This cover sits on the lid of a pool cleaner and holds its pump. Measure from the pool floor under the centre: x across, y along the run, z up (mm).

It lies in a channel in the lid: floor at z 157, 133.6 wide, corner radii 13. Screws come up at (±43, ±130.4) into the two end plates, which close the cover's ends. Their jet tubes, 84 across, are centred at y ±130, z 215.5, tilted 6 degrees up.

The pump unit goes in from below and hangs from four feet at (±38.5, ±35), tops at z 246. Its shaft lies at z 213.5 and ends at y ±127. Water reaches it from below.

Two handles have arms 24 wide, between y 70 and 94 at either end, undersides at z 243.2, screws at (±43.3, ±82). The cord's plug, 15.6 across, enters at the top centre; its 20 mm collar stays above the roof, in the plug's cover, which has screws at y ±42 and pulls up with 100 N. Sun and chlorine; 20,000 a year.

Sun and 20,000 pieces a year lead to moulded ASA, here 2.7 mm thick.

The section is a trapezoid, widest at z 170 and narrower above and below. The mould parts on that line, so neither half is undercut. A slide at each end forms the mouth for an end plate.

The underside is open for 243 mm, for the water and the pump unit. The shaft is 254 long, so a slot 30 wide runs on into the floor at both ends and lets it pass.

The pump hangs from four bosses under the roof, only about 18 mm long because the roof's inside is at z 263.8. The handles' arms sit in closed pockets in the shoulders, screwed from inside, so no water is drawn in past them.

A 26 mm hole passes the plug with 5 mm to spare all round. The cord cover's two screws take 50 N each, in bosses that reach 10 mm below the roof's outer face. Two 5 mm vents release air.

CAD program (CadQuery, mm):

```python
"""Pump housing."""

import math
import cadquery as cq

WALL = 2.5
RIB_DRAFT = 0.6
LEAST_DRAFT = 0.55
BOSS_D, PILOT_D, CLEAR_D = 7.5, 2.8, 3.9  # for 3.5 thread-forming screws
TAB_T = 3
ROOF_VENT_Y = 106
VENT_D = 5
HOUSING_LOW, HOUSING_HIGH = (70, 176, 157), (45, 123.5, 266.5)  # half width, half length, height
HOUSING_R, HOUSING_T, BROW_Z, TUNNEL_Y = (13, 15), 2.7, 261, 121.5
HOUSING_WIDEST = HOUSING_LOW[2] + HOUSING_R[0]
HOUSING_SCREW, HOUSING_CLEAR_D = (43, 130.4), 4.4
HANDLE_Y = 94
HANDLE_ARM_W = 24
HANDLE_HEEL, HANDLE_ROOT_X = (50.4, 243.2), (36.7, 38)  # the root at the roof and at the heel, inside the housing
HANDLE_SCREW = (43.3, 82)
DOME_SCREW_Y = 42
PLUG_ROOM_D = 26
PUMP_Z = 213.5
POD_FOOT = (38.5, 35, 32.5)
SHAFT_END = 127
CORNERS = ((-1, -1), (-1, 1), (1, -1), (1, 1))
FAR = 300


def slope(degrees):
    return math.tan(math.radians(degrees))


def post(x, y, tip, root):
    """An upright boss, BOSS_D across at its tip."""
    high = root - tip
    return cq.Solid.makeCone(BOSS_D / 2, BOSS_D / 2 + high * slope(RIB_DRAFT), high, cq.Vector(x, y, tip), cq.Vector(0, 0, 1))


def pilot(x, y, mouth, end):
    """The cored hole in which a screw forms its thread."""
    deep = abs(end - mouth)
    return cq.Solid.makeCone(PILOT_D / 2, PILOT_D / 2 - deep * slope(LEAST_DRAFT), deep, cq.Vector(x, y, mouth), cq.Vector(0, 0, end - mouth))


def across(points, x0, x1):
    """A (y, z) profile drawn out along X."""
    return cq.Workplane("YZ", origin=(x0, 0, 0)).polyline(points).close().extrude(x1 - x0)


def along(points, y0, y1):
    """An (x, z) profile drawn out along Y."""
    return cq.Workplane("XZ", origin=(0, y1, 0)).polyline(points).close().extrude(y1 - y0)


def mirrored(half):
    """A symmetric outline from its right half."""
    return [*half, *[(-x, z) for x, z in half[::-1]]]


def housing_outline(inset):
    """The housing's section in (x, z)."""
    (x0, _, z0), (x1, _, z1) = HOUSING_LOW, HOUSING_HIGH
    k = (x0 - x1) / (z1 - z0)
    side = inset * math.hypot(1, k)
    points = mirrored([(x0 - k * inset - side, z0 + inset), (x1 + k * inset - side, z1 - inset)])
    return (
        cq.Sketch()
        .polygon([*points, points[0]])
        .vertices("<Y")
        .fillet(HOUSING_R[0] - inset)
        .reset()
        .vertices(">Y")
        .fillet(HOUSING_R[1] - inset)
        .reset()
    )


def housing_prism(inset, y0, y1):
    return cq.Workplane("XZ", origin=(0, y1, 0)).placeSketch(housing_outline(inset)).extrude(y1 - y0)


PLATE_SEAT = HOUSING_LOW[2] + HOUSING_T + 0.7
END_LEAN = (HOUSING_LOW[1] - HOUSING_HIGH[1]) / (HOUSING_HIGH[2] - HOUSING_LOW[2])


def beyond_end():
    """All that lies outside the housing's sloping face at -Y."""
    y, z = HOUSING_LOW[1:]
    return across([(-y - 60 * END_LEAN, z - 60), (-y + 170 * END_LEAN, z + 170), (-FAR, z + 170), (-FAR, z - 60)], -FAR, FAR)


def tunnel():
    """The mouth at -Y that takes an end plate."""
    y0, y1 = TUNNEL_Y + 10, HOUSING_LOW[1] + 2
    mouth = (
        cq.Workplane("XZ", origin=(0, -y0, 0))
        .placeSketch(housing_outline(HOUSING_T), housing_outline(HOUSING_T - 0.5).moved(cq.Location((0, 0, y1 - y0))))
        .loft(ruled=True)
        .union(housing_prism(HOUSING_T, -y0, -TUNNEL_Y))
    )
    brow = cq.Workplane("XY", origin=(0, 0, BROW_Z)).rect(2 * FAR, 2 * FAR).extrude(FAR - BROW_Z)
    pads = (  # pads under the plate's bosses
        cq.Workplane("XY", origin=(0, -TUNNEL_Y - 11.5 / 2, HOUSING_LOW[2]))
        .pushPoints([(-HOUSING_SCREW[0], 0), (HOUSING_SCREW[0], 0)])
        .rect(10, 11.5)
        .extrude(PLATE_SEAT - HOUSING_LOW[2])
    )
    return mouth.cut(brow).cut(pads)


def handle_root(inset):
    """All that lies outward of the upright face in which a handle ends inside the housing's shoulder."""
    (x1, x0), z0, z1 = HANDLE_ROOT_X, HANDLE_HEEL[1], HOUSING_HIGH[2]
    lean = [(x0 + inset + (x1 - x0) * (z - z0) / (z1 - z0), z) for z in (220, FAR)]
    return along([*lean, (FAR, FAR), (FAR, 220)], -FAR, FAR)


def handle_pockets(grow):
    """The closed recesses in the housing's shoulders in which the handles' arms sit."""
    g = 0.2 + grow
    y0, y1 = HANDLE_Y - HANDLE_ARM_W - g, HANDLE_Y + g
    z0, z1 = HANDLE_HEEL[1] - grow * TAB_T / WALL, FAR - 30
    w = (z1 - z0) * slope(RIB_DRAFT)
    arm = across([(y0, z0), (y1, z0), (y1 + w, z1), (y0 - w, z1)], 0, 80)
    return handle_root(-g).intersect(arm).mirror("XZ", union=True).mirror("YZ", union=True)


POD_SEAT = PUMP_Z + POD_FOOT[2]
HANDLE_SEAT = HANDLE_HEEL[1] - TAB_T


def make_pump_housing():
    low, top = HOUSING_LOW[2], HOUSING_HIGH[2]

    # open below, for the water and the pump unit
    room = housing_prism(HOUSING_T, -TUNNEL_Y, TUNNEL_Y)
    inner = room.val().BoundingBox().xmax
    room = room.union(along(mirrored([(inner - 0.02, HOUSING_WIDEST), (inner + 0.1, HOUSING_WIDEST - 5.5), (FAR, HOUSING_WIDEST - 5.5), (FAR, 0)]), -TUNNEL_Y, TUNNEL_Y))
    for i, k in CORNERS:
        room = room.cut(cq.Workplane(obj=post(i * POD_FOOT[0], k * POD_FOOT[1], POD_SEAT, top)))
    room = room.cut(handle_pockets(WALL))
    for s in (-1, 1):
        room = room.cut(cq.Workplane(obj=post(0, s * DOME_SCREW_Y, top - 10, top)))

    end, mouth = beyond_end(), tunnel()
    housing = (
        housing_prism(0, -HOUSING_LOW[1] - 1, HOUSING_LOW[1] + 1)
        .cut(end)
        .cut(end.mirror("XZ"))
        .cut(room)
        .cut(mouth)
        .cut(mouth.mirror("XZ"))
        .cut(handle_pockets(0))
    )

    plug_room = cq.Workplane("XY", origin=(0, 0, top - 5)).circle(PLUG_ROOM_D / 2).extrude(5)
    vents = (
        cq.Workplane("XY", origin=(0, 0, top - 5))
        .pushPoints([(0, -ROOF_VENT_Y), (0, ROOF_VENT_Y)])
        .circle(VENT_D / 2)
        .extrude(5)
    )
    housing = housing.cut(plug_room).cut(vents)
    for s in (-1, 1):
        housing = housing.cut(cq.Workplane(obj=pilot(0, s * DOME_SCREW_Y, top, top - 11)))

    # the shaft's ends pass here
    opening = cq.Workplane("XY", origin=(0, 0, low)).rect(30, 2 * SHAFT_END + 5).extrude(5).edges("|Z").fillet(3)
    screws = (
        cq.Workplane("XY", origin=(0, 0, low))
        .pushPoints([(i * HOUSING_SCREW[0], k * HOUSING_SCREW[1]) for i, k in CORNERS])
        .circle(HOUSING_CLEAR_D / 2)
        .extrude(5)
    )
    housing = housing.cut(opening).cut(screws)

    for i, k in CORNERS:
        housing = housing.cut(cq.Workplane(obj=pilot(i * POD_FOOT[0], k * POD_FOOT[1], POD_SEAT, top - 3.5)))
    handle_screws = (
        cq.Workplane("XY", origin=(0, 0, HANDLE_SEAT))
        .pushPoints([(i * HANDLE_SCREW[0], k * HANDLE_SCREW[1]) for i, k in CORNERS])
        .circle(CLEAR_D / 2)
        .extrude(HANDLE_HEEL[1] - HANDLE_SEAT)
    )
    return housing.cut(handle_screws)


result = make_pump_housing()
```
